We need a stiffener for the foot of a welding robot's pedestal. A square steel column, 216 mm wide, stands on a 500 mm square foot plate and is fillet-welded to it. Two stiffeners go on each side of the column, 80 mm either side of its middle, and join its vertical face to the plate.

Measured from the corner between column and plate, there are 142 mm to the plate's edge and 459 mm up the column. The robot rocks the pedestal on every cycle. At worst each stiffener carries 5 kN, up or down, acting about 70 mm out from the column. The pedestal stands indoors in a welding shop, where people brush past it. We need 2,400 a year.

The part only has to tie two square faces together, so a flat plate does it. At 2,400 a year I laser-cut it from 12.7 mm S235, which welds readily to column and foot.

It runs 136 mm along the foot, which leaves 6 mm to the plate's edge for the weld to end on, and 208 mm up the column. Less the 15 mm taken off at the inner corner, 193 mm meet the column, and there the 5 kN gives 5,000 × 70 / (12.7 × 193² / 6) = 4 MPa, so stiffness and weld length set the size, not strength.

The outer end stands 32 mm high instead of running out to a thin tip, which the weld would burn away. The top is 38 mm wide for the same reason. Both outer corners are rounded 8 mm, and the plate is tumbled, as people touch it. There is a 34 mm hole, its centre 76 mm out from the column and 70 mm above the foot.

The inner corner is taken off at 45 degrees, 15 mm along each edge. A square one would land on the fillet weld between column and foot, and the stiffener would stand off one of them by that weld's leg. The bevel clears any leg under 15 mm, so both edges seat.

CAD program (CadQuery, mm):

```python
"""Lower gusset, lying flat: from the corner between column and foot, x runs out along the foot and y up the column."""

import cadquery as cq

INCH = 25.4
PLATE = INCH / 2
GUSSET_HOLE = 34
WELD_ROOM = 15  # taken off the inner corner along each edge, to clear the weld between column and foot
CORNER_RADIUS = 8
LOWER_GUSSET, LOWER_GUSSET_EYE = [(WELD_ROOM, 0), (136, 0), (136, 32), (38, 208), (0, 208), (0, WELD_ROOM)], (76, 70)

thickness = PLATE

# The two ends of the sloping edge are rounded
outer_corners = cq.selectors.BoxSelector((30, 30, 0), (140, 210, thickness))

result = (
    cq.Workplane("XY")
    .polyline(LOWER_GUSSET)
    .close()
    .extrude(thickness)
    .edges("|Z")
    .edges(outer_corners)
    .fillet(CORNER_RADIUS)
    .faces(">Z")
    .workplane(origin=(0, 0, 0))
    .moveTo(*LOWER_GUSSET_EYE)
    .hole(GUSSET_HOLE)
)
```
